Needed: 400 a year of the fixed bearing support for a vehicle's rocker arm. The arm turns on a 12 mm pin whose axis lies level, 18 mm above a 4 mm steel floor; the pin runs in two flanged bronze bushes, 16 mm outside, 14 mm long behind 2 mm flanges, with 44.5 mm of pin for block and flanges together. Measured backward from the pin's axis, the floor has 6.6 mm holes at 15 and 41 mm, each 13 mm either side of the centre line, and on that line a 5.03 mm hole at 15 mm and a 5.1 mm hole at 41 mm. Other parts stand 50 mm behind the axis and 15 mm ahead of it; the floor's upward bend, of 4 mm inside radius, begins 12 mm ahead. At the arm's inner face the pin brings about 350 N upward and 9.3 Nm of sideways tilt, and must stay square to the vehicle. Screws can be reached only from beneath.

The shape can be a plain bar end, so I saw it from 6061 flat bar, 60 x 40 mm, and face it to 32 mm high. Then it needs only holes and one chamfer.

The 40 mm width plus two flanges makes 44 mm, which leaves 0.5 mm of play on the pin. Extruded bar can be a few tenths over size, enough to use that up, so any bar above 40.2 mm is skimmed to 40. The 16 mm bore takes both bushes as a press fit from either side, with 4 mm of metal ahead of it and 6 mm above. That puts the front face 12 mm ahead of the axis, just where the floor's bend begins, with nothing to spare. With any error in length or place, a sharp lower front edge could ride up on the bend, so this edge has a 1 mm chamfer: the underside ends 11 mm ahead of the axis, 1 mm short of the bend.

Four M6 threads, 15 mm deep, take screws from below. About the block's middle, 22 mm further in, the tilt is 9.3 + 350 x 0.022 = 17 Nm. It pulls 17 / 0.033 = 515 N on the pair nearest the arm, or 258 N a screw; the upward force adds up to 350 x 48 / 33 / 2 = 255 N at the front. Some 510 N is little for M6.

Two 5 mm dowels set the position. Their holes are 0.02 mm undersize, because they alone hold the pins. The dowel near the bore locates the block in the close hole; the one 26 mm behind only keeps it square.

CAD program (build123d, mm):

```python
"""Pivot block. The origin is the middle of its underside and x points ahead; the pin's axis lies at x = 18, z = 18."""

from functools import cache
from math import radians, tan
from build123d import *

PITCH = {2: 0.4, 2.5: 0.45, 3: 0.5, 4: 0.7, 5: 0.8, 6: 1.0, 8: 1.25}  # ISO metric coarse
DOWEL_GRIP = 0.02  # off the size of the hole in aluminium that alone holds a dowel
EDGE = 0.5  # lead-in of spigots and large bores
UP = (Align.CENTER, Align.CENTER, Align.MIN)
CHASSIS_THICK = 4
FLOOR_Z = 18
FLOOR_TOP = FLOOR_Z + CHASSIS_THICK
PIVOT_Z = 40
BLOCK_SIZE, BLOCK_BORE_X, BLOCK_ROWS, BLOCK_BOLT_Y, BLOCK_PIN_D, BLOCK_PIN_SUNK = (60, 40, 32), 18, (-23, 3), 13, 5, 6.5
BUSH_R = 8


def section(points):
    """Half section of a turned piece. A point is (r, z), (r, z, chamfer) or (r, z, 0, blend radius)."""
    with BuildSketch() as half:
        Polygon(*[p[:2] for p in points], align=None)
        for r, z, *edge in (p for p in points if len(p) > 2):
            corner = half.vertices().sort_by_distance((r, z, 0))[0]
            chamfer(corner, edge[0]) if edge[0] else fillet(corner, edge[1])
    return Plane.XZ * half.sketch


def drill_point(d):
    return d / 2 / tan(radians(70))


def blind_thread(d, depth):
    """Section of a blind tapped hole with its drilled run-out, down from z = 0."""
    core, bottom = (d - PITCH[d]) / 2, -depth - 3 * PITCH[d]
    return [(0, 0), (0, bottom - drill_point(2 * core)), (core, bottom), (core, -depth), (d / 2, -depth), (d / 2, 0)]


@cache
def tapped(d, depth):
    with BuildPart() as hole:
        revolve(section(blind_thread(d, depth)), Axis.Z)
    return hole.part


def on_face(points, z, down=False):
    """Places on a level face, their z pointing out of it."""
    return [Pos(x, y, z) * Rot(180 if down else 0, 0, 0) for x, y in points]


BLOCK_BOLTS, BLOCK_PINS = [(x, side * BLOCK_BOLT_Y) for x in BLOCK_ROWS for side in (-1, 1)], [(x, 0) for x in BLOCK_ROWS]


def across(x, y, z):
    """A place on an axis that runs across the vehicle, its z pointing outward."""
    return Pos(x, y, z) * Rot(-90, 0, 0)


@cache
def make_pivot_block():
    with BuildPart() as block:
        Box(*BLOCK_SIZE, align=UP)
        chamfer(block.edges().group_by(Axis.Z)[0].sort_by(Axis.X)[-1], 1)  # the lower front edge, clear of the floor's bend
        with Locations(across(BLOCK_BORE_X, 0, PIVOT_Z - FLOOR_TOP)):
            half = BLOCK_SIZE[1] / 2
            with BuildPart(mode=Mode.PRIVATE) as bore:
                revolve(section([(0, -half), (BUSH_R + EDGE, -half), (BUSH_R, EDGE - half), (BUSH_R, half - EDGE), (BUSH_R + EDGE, half), (0, half)]), Axis.Z)
            add(bore.part, mode=Mode.SUBTRACT)
        with Locations(on_face(BLOCK_BOLTS, 0, down=True)):
            add(tapped(6, 15), mode=Mode.SUBTRACT)
        with Locations(BLOCK_PINS):
            Cylinder((BLOCK_PIN_D - DOWEL_GRIP) / 2, BLOCK_PIN_SUNK + 1, align=UP, mode=Mode.SUBTRACT)
    return block.part


result = make_pivot_block()
```
